Each motor pod of a drone is a round metal housing, open below, with a speed controller inside. Its cover closes the opening and carries the controller's heat to the outside air. Measured from the centre of the pod's rim, the opening is 58 mm across. Two bosses with M3 threads stand 24.5 mm to either side, their faces 1.5 mm inside the rim. The controller's face lies 4.3 mm inside the rim. A soft thermal pad, 32 × 24 × 3.5 mm and 3 W/mK, must be pressed against it to a thickness of 2.8 mm. The cover sees rain, grass and vibration, and 3,000 are needed a year.

Heat decides the material. Squeezed to 2.8 mm, the pad passes heat at 0.0028 / (3 × 0.000768) = 1.2 K/W, and the cover must spread it. A plastic lid would hold it in, so this is a disc of 5052 aluminium, laser cut, tumbled and anodised black. It spreads the heat from the pad's 7.7 cm² to about 26 cm².

The disc is 57.5 mm across, 0.25 mm clear all round at the mouth. At 1.5 mm thick it rests on the bosses and finishes flush with the rim, so that only its two low screw heads stand out into the grass. Its inner face then lies 1.5 mm deep, which gives the pad exactly its 2.8 mm. Two 3.4 mm holes take the screws, with 2.5 mm of metal left outside them. A flat disc needs no bend and fits either way round.

CAD program (build123d, mm):

```python
"""Pod cover."""

import math
from build123d import *

POD_D = 62
POD_WALL = 2
POD_COVER_T, POD_COVER_SCREW = 1.5, 24.5
Z = (0, 0, 1)
CUT = Mode.SUBTRACT
SIDES = (-1, 1)


def tan(degrees):
    return math.tan(math.radians(degrees))


def boss(points, way, d, length, taper=0, mode=Mode.ADD):
    """Round bosses that start at the points."""
    standing = (Align.CENTER, Align.CENTER, Align.MIN)
    with Locations(*[Plane(origin=p, z_dir=way) for p in points]):
        if taper:
            Cone(d / 2, d / 2 - length * tan(taper), length, align=standing, mode=mode)
        else:
            Cylinder(d / 2, length, align=standing, mode=mode)


def holes(points, way, d, depth, taper=0):
    boss(points, way, d, depth, taper, CUT)


with BuildPart() as cover:
    boss([(0, 0, 0)], Z, POD_D - 2 * POD_WALL - 0.5, POD_COVER_T)
    holes([(0, s * POD_COVER_SCREW, 0) for s in SIDES], Z, 3.4, POD_COVER_T)

result = cover.part
```
